A robot's lifting deck has two hollow aluminium beams, closed at each end by a cross plate. Design the plate for the end without the motor; one is needed a year. Measure y from the centre line and z from the ball screws' axes.

- Beams: 80 x 200 mm, at y = ±350, z = -177 to +23. They butt against the plate.
- A 20 mm top plate is welded on it at z = +70 and brings in up to 8 kN of lift.
- Two ball screws end here, at y = ±264. Their floating bearing units have a 76 mm spigot and a flange with 6.6 mm holes for M6 screws at ±38 mm both ways. They must find their own centre when the carriage runs up.
- A belt tensioner turns about an M8 screw at y = 7, z = -28.6.
- A belt guard is fixed with M4 screws at y = ±180, z = -191 and +63.
- With the deck down, a cover below reaches up to z = -228.
- The deck is anodised whole.

Since the beams are aluminium and the joint is permanent, this is a 6061 plate, laser-cut, welded in and anodised with the deck. Laser cutting gives all the large openings in one pass; the threads are drilled afterwards.

The bearing holes are 77 mm for 76 mm spigots. Of that half millimetre all round, the flange's 6.6 mm screw holes leave 0.3 mm for each unit to settle where the carriage puts it before its screws are tightened; opened to 7 mm, they give all of it. Bored tight, the holes would force the screws to follow any weld distortion.

At 15 mm the plate holds M6 and M8 threads right through, so nothing needs a nut. As a web 285 mm deep it carries the 8 kN easily.

It spans 780 mm, flush with the beams' outer faces. The lower edge drops to z = -215 only across the middle 400 mm, where the guard's lower screws need metal, and stays 13 mm above the cover. Towards the beams it rises to -185. A 30 mm hole into each beam lets the anodising bath drain, provided that the deck is stood on end: the hole's lower edge is 75 mm above the beam's floor, and a deck hung level could keep litres of acid.

The model, in CadQuery:

```python
"""Deck end."""

import math
import cadquery as cq

DECK_Y = 390
DECK_END_T = 15
DECK_LOW = 1305
HEAD_Z = 1590
BEAM = (80, 200, 10)
BEAM_Y = 350
BEAM_TOP = 1543
SCREW_Y = 264
SCREW_Z = 1520
SUPPORT_D = 76
SUPPORT_BOLTS = 38
PULLEYS = (24, 48)
IDLER_D = 42
ECCENTRIC = 7
BELT_T, BELT_DIP = 2, 32  # a 1300 belt is tight at this dip; the eccentric takes up 1.8 more or gives 1.5 back
GUARD_Z = (1338, 1574)
GUARD_BOLT_Y = 180
PITCH = {4: 0.7}


def square(a, b=None, at=(0, 0)):
    return [(at[0] + i * a, at[1] + j * (b or a)) for i in (-1, 1) for j in (-1, 1)]


def tapped_hole(m, thread):
    """A blind tapped hole, down from the origin: the thread, then the rest of the tapping drill's hole and its point."""
    step = PITCH[m]
    d = round(m - step, 1)
    depth = thread + 3 * step
    return (
        cq.Workplane("XZ")
        .polyline([(0, 0.5), (m / 2, 0.5), (m / 2, -thread), (d / 2, -thread), (d / 2, -depth), (0, -depth - 0.3 * d)])
        .close()
        .revolve(360, (0, 0, 0), (0, 1, 0))
    )


def tensioner_z():
    return SCREW_Z - pulley_d(PULLEYS[1]) / 2 - BELT_T + BELT_DIP - IDLER_D / 2


def guard_bolts():
    return [(s * GUARD_BOLT_Y, z) for s in (-1, 1) for z in (GUARD_Z[0] - 9, GUARD_Z[1] + 9)]


def make_deck_end():
    """Drawn flat: x is the brief's y, y is the height above the floor, with the ball screws' axes at 1520, and the outer face is z = 15.
    The supports float until the carriage has run up to them."""
    t = DECK_END_T
    seats = [(s * SCREW_Y, SCREW_Z) for s in (-1, 1)]
    shoulder = BEAM_TOP - BEAM[1] - 8
    part = (
        cq.Workplane("XY")
        .polyline([(-DECK_Y, HEAD_Z), (-DECK_Y, shoulder), (-200, DECK_LOW), (200, DECK_LOW), (DECK_Y, shoulder), (DECK_Y, HEAD_Z)])
        .close()
        .extrude(t)
        .edges("|Z").edges("<X or >X").edges("<Y")
        .fillet(8)
        .faces(">Z")
        .workplane(origin=(0, 0, t))
        .pushPoints(seats)
        .hole(SUPPORT_D + 1)
        .pushPoints([(s * BEAM_Y, BEAM_TOP - BEAM[1] / 2) for s in (-1, 1)])
        .hole(30)
        .pushPoints([q for at in seats for q in square(SUPPORT_BOLTS, at=at)])
        .hole(6)
        .pushPoints([(ECCENTRIC, tensioner_z())])
        .hole(8)
    )
    guard_hole = tapped_hole(4, 10)
    for x, y in guard_bolts():
        part = part.cut(guard_hole.translate((x, y, t)))
    return part


def pulley_d(teeth):
    """Across the tips of an HTD 5M pulley."""
    return 5 * teeth / math.pi - 1.14


result = make_deck_end()
```
